Please design the fuselage's horizontal longeron, which lies where upper and lower shell meet. x forward, y left from mid-aircraft; underside at z 427.5.

The shells' inner half width is 143 at x −660, 165 from −345 to 170, 147 at 330, 115 at 470 and 69 at 572. Seam strips 1 mm thick lie between part and shell behind x −342 and ahead of x 172.

It butts a frame at x −654, and enters a firewall slot 60.2 wide from x 572 to 578. Frames 4 thick pass up through it from x 420, 208, −24, −200 and −384, on 16 mm tabs centred 14.5 inside the shell (y ±152.5 for −24 and −200).

Wing ribs 6 thick stand on it at y ±163.5, each bringing up to 600 N. A tank 156 wide lifts out between x 93 and 339. An autopilot, 44×94, lies at x −211; engine boxes, 56 long, at x 374. A driver must reach screws below the part at x −213, y ±60 and at x −235, y ±52. We build 60 yearly.

One flat ring that reaches from tail joint to firewall lines up both shells, the frames and the wing ribs. I cut it by laser from 3 mm plywood, so that all these places come from a single cut.

Its edge follows the hull. It stops 1.3 mm short of the shell where a seam strip and two glue lines go between, and 0.15 mm short along the wings, where the shell is glued straight to it.

The middle bay is 520 × 180 mm, which gives the tank 12 mm a side on its way out. It leaves side rails about 74 mm wide under the wing ribs, lightened by long round-ended slots. The cross-pieces left between the bays are 70 mm wide for the autopilot and 78 mm for the engine boxes, with strap slots beside the boxes.

At the front a 60 mm tongue enters the firewall. The wood is varnished against petrol.

CAD program (CadQuery, mm):

```python
"""Crutch."""

import math
import cadquery as cq

HULL_WALL = 1.2
BOND = 0.15  # glue line between a shell and what lies in it
PLY, THICK_PLY, FRAME_PLY = 3, 6, 4  # plywood
TAB_PLAY = 0.1
SEAM_STRIP = 1
STRIP_WALL = BOND + SEAM_STRIP
CHINE = 430
TAIL_JOINT = -660
HULL = [(-1612, 4, 385, 455), (-1520, 7, 368, 462), (-1400, 28, 355, 468), (-1200, 61, 334, 478), (-900, 112, 308, 493), (-660, 144, 286, 513), (-345, 166, 246, 536),
        (-100, 166, 230, 538), (170, 166, 243, 530), (330, 148, 254, 517), (470, 116, 268, 492), (585, 64, 306, 455)]
BELLY_SHAPE = [(1, 0), (0.94, 0.3), (0.82, 0.75), (0.62, 0.97), (0.1, 1), (0, 1)]
BACK_SHAPE = [(1, 0), (0.93, 0.19), (0.84, 0.46), (0.72, 0.72), (0.58, 0.88), (0.44, 0.95), (0.32, 0.977), (0.22, 0.99), (0.13, 0.996), (0.04, 1), (0, 1)]
STUB_Y = 166.5
FRAME_X = {"Nose frame": 420, "Front leg frame": 208, "Spar frame": -24, "Bay frame": -200, "Rear leg frame": -384}
POST_FRAMES = ("Spar frame", "Bay frame")
FRAME_RIM = 27
FRAME_TAB = 16
CRUTCH_Z = 427.5
CRUTCH_TOP = CRUTCH_Z + PLY
CRUTCH_BAYS = [(-612, -246, 88), (-176, 344, 90), (422, 556, 33)]  # from, to, half width
CRUTCH_SLOTS = [(-556, 118, 76, 30), (-448, 122, 104, 40), (-292, 122, 152, 42), (-112, 122, 146, 42), (40, 122, 90, 42), (146, 122, 96, 42), (268, 118, 76, 30), (464, 74, 60, 30)]  # x, y, length, width
CHINE_STRIPS = {"front chine strip": (172, 550), "rear chine strip": (-654, -342)}  # from, to; between them the upper shell is bonded to the stub ribs
FIREWALL_X = 578
DOUBLER_X = FIREWALL_X - THICK_PLY
RAIL_Y = 52
GIMBAL_X = -290
BUFFER_X = 55
STRAP_W = 20
POWER_BOARD, POWER_BOARD_X = (88, 130), -174
BOARD_EDGE = 5
ECU, ECU_AT = (56, 80, 20), (374, -26)
IGNITION, IGNITION_AT = (56, 34, 22), (ECU_AT[0], 46)
SIDES = (1, -1)  # left, right


def along(rows, x):
    """A row between the given ones, on curves that never overshoot them; straight on beyond the ends."""
    k = max([0] + [i for i in range(len(rows) - 1) if rows[i][0] <= x])
    rate = lambda i: [(b - a) / (rows[i + 1][0] - rows[i][0]) for a, b in zip(rows[i][1:], rows[i + 1][1:])]
    slope = lambda i: rate(0) if i == 0 else rate(i - 1) if i == len(rows) - 1 else [2 * p * q / (p + q) if p * q > 0 else 0 for p, q in zip(rate(i - 1), rate(i))]
    h = rows[k + 1][0] - rows[k][0]
    t = (x - rows[k][0]) / h
    if not 0 <= t <= 1:
        return [a + t * h * m for a, m in zip(rows[k][1:], rate(k))]
    return [(1 + 2 * t) * (1 - t) ** 2 * a + t * (1 - t) ** 2 * h * p + t * t * (3 - 2 * t) * b + t * t * (t - 1) * h * q for a, b, p, q in zip(rows[k][1:], rows[k + 1][1:], slope(k), slope(k + 1))]


def spaced(a, b, step):
    count = max(round(abs(b - a) / step), 1)
    return [a + (b - a) * k / count for k in range(count + 1)]


def grid(dx, dy):
    return [(i * dx / 2, j * dy / 2) for i in (-1, 1) for j in (-1, 1)]


def knots(count):
    return [0] * 3 + [k / (count - 3) for k in range(count - 2)] + [1] * 3


def spot(poles, t):
    k, span = knots(len(poles)), min(int(t * (len(poles) - 3)), len(poles) - 4)
    d = poles[span:span + 4]
    for r in (1, 2, 3):
        shares = [(t - k[span + r + j]) / (k[span + 4 + j] - k[span + r + j]) for j in range(4 - r)]
        d = [tuple(u + (v - u) * s for u, v in zip(a, b)) for a, b, s in zip(d, d[1:], shares)]
    return d[0]


def crossing(poles, axis, value):
    """The other coordinate, where a curve reaches this value."""
    low, high, rising = 0.0, 1.0, poles[-1][axis] > poles[0][axis]
    for _ in range(30):
        t = (low + high) / 2
        low, high = (t, high) if (spot(poles, t)[axis] < value) == rising else (low, t)
    return spot(poles, low)[1 - axis]


def normals(poles):
    """To the left of a polygon's way."""
    ways = [(b[0] - a[0], b[1] - a[1]) for a, b in zip(poles[:1] + poles, poles[1:] + poles[-1:])]
    return [(-v / math.hypot(u, v), u / math.hypot(u, v)) for u, v in ways]


def quarters(net, x, wall=0.0):
    """The lower and upper quarter of a hull's section, each from the chine to the middle, one wall inside the outer face."""
    out = []
    for side, here, aft, fore in zip((-1, 1), net(x), net(x - 1), net(x + 1)):
        moved = []
        for (y, z), (u, v), a, b in zip(here, normals(here), aft, fore):
            depth = side * wall * math.hypot(1, (u * (b[0] - a[0]) + v * (b[1] - a[1])) / 2)
            moved.append((y + depth * u, z + depth * v) if moved else (y + depth / u, z))
        moved[-2] = (moved[-2][0], moved[-1][1] + here[-2][1] - here[-1][1])
        out.append(moved)
    out[0][0] = out[1][0] = min(out[0][0], out[1][0])
    return out


def hull(x):
    half, belly, back = along(HULL, x)
    return [[(half * u, CHINE + (z - CHINE) * v) for u, v in shape] for shape, z in ((BELLY_SHAPE, belly), (BACK_SHAPE, back))]


def breadth(net, x, z, wall=0.0):
    lower, upper = quarters(net, x, wall)
    return crossing(upper if z > upper[0][1] else lower, 1, z)


def window(x, y, width, high, radius):
    """A cutter for an opening with round corners."""
    return cq.Workplane("XY").center(x, y).rect(width, high).extrude(PLY).edges("|Z").fillet(radius)


def frame_tab_y(name):
    """The middle of the tab that a frame puts through the crutch."""
    return STUB_Y - THICK_PLY - FRAME_TAB / 2 if name in POST_FRAMES else round(breadth(hull, FRAME_X[name], CRUTCH_Z, HULL_WALL)) - FRAME_RIM / 2 - 1


def strap_slots(x, y, width):
    """Either side of a load that a strap goes round."""
    return [window(x, y + side * (width / 2 + 1.9), STRAP_W + 3, 4, 1) for side in SIDES]


def buffer_places():
    return [(GIMBAL_X + x, y) for x, y in grid(2 * BUFFER_X, 2 * RAIL_Y)]


def make_crutch():
    """The fuselage's longeron, drawn with its underside at z = 0; x and y are the aircraft's. Its edge carries the chine strips, and between them the stub ribs and the lower shell."""
    aft, (front, rear) = TAIL_JOINT + THICK_PLY, CHINE_STRIPS.values()
    edge = lambda x, wall: (x, min(breadth(hull, x, z, HULL_WALL + wall) for z in (CRUTCH_Z, CRUTCH_TOP)) - BOND)
    stretches = [[edge(x, wall) for x in spaced(a, b, 22)] for a, b, wall in ((aft, rear[1] + 1, STRIP_WALL), (rear[1] + 1, front[0] - 1, 0), (front[0] - 1, DOUBLER_X, STRIP_WALL))]

    half_plate = cq.Workplane("XY").moveTo(aft, 0)
    for points in stretches:
        half_plate = half_plate.lineTo(*points[0]).spline(points[1:], includeCurrent=True)
    half_plate = half_plate.lineTo(DOUBLER_X, 30).lineTo(FIREWALL_X, 30).lineTo(FIREWALL_X, 0).close().extrude(PLY)
    crutch = half_plate.mirror("XZ", union=True)

    bays = [window((a + b) / 2, 0, b - a, 2 * half, 16) for a, b, half in CRUTCH_BAYS]
    for opening in bays + strap_slots(*ECU_AT, ECU[1]) + strap_slots(*IGNITION_AT, IGNITION[1]):
        crutch = crutch.cut(opening)

    tabs = [(x + FRAME_PLY / 2, side * frame_tab_y(name)) for name, x in FRAME_X.items() for side in SIDES]
    crutch = crutch.cut(cq.Workplane("XY").pushPoints(tabs).rect(FRAME_PLY + 2 * TAB_PLAY, FRAME_TAB + 2 * TAB_PLAY).extrude(PLY))

    for x, y, length, width in CRUTCH_SLOTS:
        crutch = crutch.cut(cq.Workplane("XY").pushPoints([(x, y), (x, -y)]).slot2D(length, width).extrude(PLY))
    crutch = crutch.cut(cq.Workplane("XY").center(aft + 21, 0).slot2D(200, 16, 90).extrude(PLY))

    crutch = crutch.cut(cq.Workplane("XY").pushPoints([(ECU_AT[0] + 20, side * 94) for side in SIDES]).circle(32 / 2).extrude(PLY))
    drivers = [(POWER_BOARD_X + x, y) for x, y in board_holes(POWER_BOARD) if x < 0] + [(x, y) for x, y in buffer_places() if x > GIMBAL_X]
    return crutch.cut(cq.Workplane("XY").pushPoints(drivers).circle(10 / 2).extrude(PLY))  # a driver reaches the screws below


def board_holes(size):
    """Where a circuit board of this size is screwed down, from its middle."""
    return grid(size[0] - 2 * BOARD_EDGE, size[1] - 2 * BOARD_EDGE)


result = make_crutch()
```
